Design the rotating point of a live centre. It sits in the work's centre hole, 60 degrees, and turns with it. The tailstock may push with 2.6 kN, and a cut may add 460 N sideways at the tip.

Datum is the front face of the centre's head; inward is positive. The bearings are chosen:

- cap with a 15.2 mm hole, 0 to 4
- ball bearing, bore 10, inner ring 13.8 outside, 4.1 to 10.1
- hardened shim, 10.1 x 14, to 11.1
- thrust bearing, bore 9, to 18.1; its last 2 mm is the fixed ring, bore 9.2
- needle bearing for an 8 mm shaft, which is its inner race, 38 to 46
- free room, 9 mm across, to 48

The thrust must reach the thrust bearing through the inner ring and shim. The tip should stand at least 15 mm out, so that tools can pass. 500 a year, among dust and chips.

The needles run directly on this part, so it has to be as hard as a bearing race: 100Cr6, turned, hardened and ground.

The head is 15 mm across, which leaves 0.1 mm all round in the cap to keep chips out. It stands out 19 mm and ends in a 60 degree cone with a 0.9 mm flat. Behind it a 13.3 mm shoulder presses on the inner ring only, at 2600/60 = 43 MPa.

Then the shaft steps down once for each bearing: 10.006 for a tight fit in the ball bearing, 8.98 through the thrust bearing's moving ring, and 7.995 for the needles. The last step comes 0.5 mm before the fixed ring, so nothing rubs there.

With 460 N at the tip, bending is worst where the 8 mm journal begins: about 9 Nm, or 180 MPa, which hardened steel bears easily. The shaft ends at 47, with a centre hole for grinding.

The model, in CadQuery:

```python
"""Centre point."""

from math import hypot, radians, tan
import cadquery as cq

CENTRE_HOLE_R, CENTRE_HOLE_L = 1.15, 2  # 60 degrees, for the lathe's centre
LIVE_BEARING_W = 6
LIVE_BEARING_RING_D = 13.8
LIVE_SHIM_T = 1
LIVE_THRUST_W = 7
LIVE_THRUST_WASHER = 2
NEEDLE_W = 8
NEEDLE_Z = 38
LIVE_CAP_L = 4
LIVE_FLOAT = (0.1, 0.3)  # before and behind the ball bearing's outer ring, which so takes no thrust
POINT_D, POINT_L, POINT_ANGLE, POINT_TIP_D = 15, 19, 60, 0.9
POINT_SEAT_D, POINT_THRUST_D, POINT_JOURNAL_D = 10.006, 8.98, 7.995  # k5, f6 and h5
LIVE_BEARING_Z = LIVE_CAP_L + LIVE_FLOAT[0]
LIVE_SHIM_Z = LIVE_BEARING_Z + LIVE_BEARING_W
LIVE_THRUST_Z = LIVE_SHIM_Z + LIVE_SHIM_T
LIVE_SEAT_Z = LIVE_THRUST_Z + LIVE_THRUST_W
NEEDLE_END_Z = NEEDLE_Z + NEEDLE_W
POINT_STEPS_Z = (LIVE_THRUST_Z - 0.2, LIVE_SEAT_Z - LIVE_THRUST_WASHER - 0.5, NEEDLE_END_Z + 1)  # where its two seats and its journal end


def chamfered(*corners):
    """A half section from corners (r, z) or (r, z, chamfer)."""
    points = []
    for k, corner in enumerate(corners):
        if len(corner) == 2:
            points.append(corner)
            continue
        r, z, size = corner
        for other in (corners[k - 1], corners[(k + 1) % len(corners)]):
            share = size / hypot(other[0] - r, other[1] - z)
            points.append((r + (other[0] - r) * share, z + (other[1] - z) * share))
    return points


LIVE_POINT = chamfered(
    (0, -POINT_L), (POINT_TIP_D / 2, -POINT_L), (POINT_D / 2, -POINT_L + (POINT_D - POINT_TIP_D) / 2 / tan(radians(POINT_ANGLE / 2))), (POINT_D / 2, LIVE_BEARING_Z - 1),
    (LIVE_BEARING_RING_D / 2 - 0.25, LIVE_BEARING_Z - 1), (LIVE_BEARING_RING_D / 2 - 0.25, LIVE_BEARING_Z), (POINT_SEAT_D / 2, LIVE_BEARING_Z), (POINT_SEAT_D / 2, POINT_STEPS_Z[0], 0.3),
    (POINT_THRUST_D / 2, POINT_STEPS_Z[0]), (POINT_THRUST_D / 2, POINT_STEPS_Z[1], 0.3), (POINT_JOURNAL_D / 2, POINT_STEPS_Z[1]), (POINT_JOURNAL_D / 2, POINT_STEPS_Z[2], 0.8),
    (CENTRE_HOLE_R, POINT_STEPS_Z[2]), (0, POINT_STEPS_Z[2] - CENTRE_HOLE_L))

result = cq.Workplane("XZ").polyline(LIVE_POINT).close().revolve(360, (0, 0, 0), (0, 1, 0))
```
